- One of two separate blades on a small drone's rotor, which turns anticlockwise seen from above.
- It must swing freely on its own pivot, so that it lies back for packing and flies out straight when spinning.
- Datum: the pivot axis at its seat on the motor. The pivot stands 5 mm from the rotor's axis.
- Pivot screw: shoulder 2.6 mm across and 3.5 mm long; head 3.7 mm across and 1.1 mm high. The seat is 3.4 mm across, and the motor's top lies 0.8 mm below it.
- The next rotor's axis is 160 mm away, and the rotor circles must not touch.
- Two blades must lift 1.3 N at 10,000 rpm for no more than 15 mN m, and hover at 6,200 rpm.
- Customers will knock it against things and replace it.
- Needed: 240,000 a year.

Centrifugal pull sets the material. A blade of about 1.3 g, centred some 33 mm from the rotor's axis, pulls 0.0013 x 0.033 x 1047² = 47 N at 10,000 rpm. Glass-filled nylon is stiff and tough enough, and it moulds the twisted shape in one shot.

The blade reaches 63 mm from its pivot, so the rotor is 136 mm across and clears its neighbour by 24 mm. It is widest, 17 mm, at 24 mm out. Pitch falls from 22° inboard to 9° at the tip, because the tip moves faster. The section is a cambered aerofoil with a round nose. It stays at least 0.85 mm thick up to a 1 mm bevel, so that the mould fills, and ends in a 0.3 mm edge.

The hub is 5.5 mm across and 4.3 mm high. Its 2.8 mm bore and sunk head seat leave 0.1 mm a side and 0.15 mm of end play, so the blade swings freely. On the bore, 47 N gives about 5 MPa.

Customers replace the blade themselves, and the drone's clockwise rotors carry its mirror image on the same pivot screw; fitted here, that blade would push down and the drone could tip over at take-off. So the upper face bears a raised letter A, 3 mm high and 0.2 mm proud, 15 mm from the pivot, to be matched with the blade that comes off or the one opposite. The air there moves at under a third of the tip's speed, so the letter costs hardly any lift. The mirror image's designer is asked for a B of the same size in the same place, instead of the A, which still reads as A when mirrored.

CAD program (CadQuery, mm):

```python
"""Blade A."""

import math
import cadquery as cq

PLAY = 0.1
BLADE = [(1.5, 1.8, -1.8, 14, 2.4, 2.7), (4, 2.7, -3.2, 19, 2.0, 2.7), (9, 6.0, -6.8, 22, 1.6, 2.5), (15, 6.8, -9.1, 22, 1.4, 2.3), (24, 6.6, -10.4, 20, 1.3, 1.9),
         (38, 5.5, -10.4, 15, 1.2, 0.9), (52, 3.5, -8.3, 12, 1.0, 0.0), (60, 1.7, -5.6, 10, 0.9, -0.5), (63, 0.2, -3.8, 9, 0.9, -0.7)]
BLADE_CAMBER, BLADE_CREST, BLADE_NOSE = 0.03, 0.45, (0.85, 1.5)  # a cambered aerofoil, in chords; the fullness and length of its round nose
BLADE_HEEL, BLADE_BEVEL, BLADE_EDGE = 0.85, 1, 0.3  # it stays thick enough to fill up to the bevel of its trailing edge
HUB_D, HUB_H, HUB_PLAY = 5.5, 4.3, 0.05
SHOULDER_D = 2.6
SHOULDER_L = 3.5
HEAD_D = 3.7
MARK_FOOT, MARK_RISE = (15, -2.5), 0.22  # the letter's foot; its rise along z, which is 0.2 square to the blade
SIDES = (1, -1)


def evened(rows, count):
    """Rows at even steps, on curves through the given ones that never overshoot them."""
    steps = [b[0] - a[0] for a, b in zip(rows, rows[1:])]
    rates = [[(v - u) / h for u, v in zip(a, b)] for a, b, h in zip(rows, rows[1:], steps)]
    slopes = [rates[0], *([2 * p * q / (p + q) if p * q > 0 else 0 for p, q in zip(a, b)] for a, b in zip(rates, rates[1:])), rates[-1]]
    out = []
    for i in range(count):
        s, k = i * sum(steps) / (count - 1), 0
        while k < len(steps) - 1 and s > steps[k]:
            s, k = s - steps[k], k + 1
        t, h = s / steps[k], steps[k]
        out.append([(1 + 2 * t) * (1 - t) ** 2 * a + t * (1 - t) ** 2 * h * p + t * t * (3 - 2 * t) * b + t * t * (t - 1) * h * q for a, b, p, q in zip(rows[k], rows[k + 1], slopes[k], slopes[k + 1])])
    return out


def skin_curve(a, b, c, d, e):
    """A smooth curve of three parabolas, from a to e, drawn by its control points."""
    return cq.Edge.makeSpline(
        [a, (b + c) * 0.5, (c + d) * 0.5, e],
        tangents=[(b - a) * 2, c - b, d - c, (e - d) * 2],
        parameters=[0, 1, 2, 3],
        scale=False,
    )


def blade_station(radius, lead, trail, pitch, thick, rise):
    """The aerofoil's outline."""
    chord, slope = lead - trail, math.radians(pitch)
    camber, (fullness, nose) = BLADE_CAMBER * chord, BLADE_NOSE
    point = lambda back, up=0: cq.Vector(radius, lead - back * chord, rise + (lead - back * chord) * math.tan(slope) + up)
    skin = lambda back, height, side: point(back, side * height / 2 / math.cos(slope) + 4 * camber * back * (1 - back))
    heights = [(0, 0), (0, fullness * thick), (min(nose / chord, 0.25), thick), (BLADE_CREST, thick), (1 - BLADE_BEVEL / chord, BLADE_HEEL)]
    back, face = (skin_curve(*(skin(*row, side) for row in heights)) for side in SIDES)
    bevel = cq.Wire.makePolygon([skin(*heights[-1], 1), skin(1, BLADE_EDGE, 1), skin(1, BLADE_EDGE, -1), skin(*heights[-1], -1)])
    return cq.Wire.assembleEdges([back, *bevel.Edges(), face])


def blade_stations():
    return [blade_station(*row) for row in evened(BLADE, 24)]


def make_blade_a():
    """Turns anticlockwise; the origin is on its pivot, at the underside of the hub."""
    wing = cq.Solid.makeLoft(blade_stations())
    blade = (
        cq.Workplane("XY")
        .circle(HUB_D / 2)
        .extrude(HUB_H)
        .union(cq.Workplane(obj=wing))
        .copyWorkplane(cq.Workplane("XY", origin=(0, 0, HUB_H)))
        .cboreHole(SHOULDER_D + 2 * PLAY, HEAD_D + 2 * PLAY, HUB_H - SHOULDER_L + 3 * HUB_PLAY, HUB_H)
    )
    # a raised letter A tells it from its mirror image, which needs a B
    letter = (
        cq.Workplane("XY")
        .center(*MARK_FOOT)
        .polyline([(-1.3, 0), (-0.75, 0), (0, 2.25), (0.75, 0), (1.3, 0), (0.3, 3), (-0.3, 3)])
        .close()
        .extrude(10, both=True)
        .polyline([(-0.7, 0.7), (0.7, 0.7), (0.7, 1.2), (-0.7, 1.2)])
        .close()
        .extrude(10, both=True)
    )
    raised = cq.Workplane(obj=wing).translate((0, 0, MARK_RISE))
    return blade.union(letter.intersect(raised))


result = make_blade_a()
```
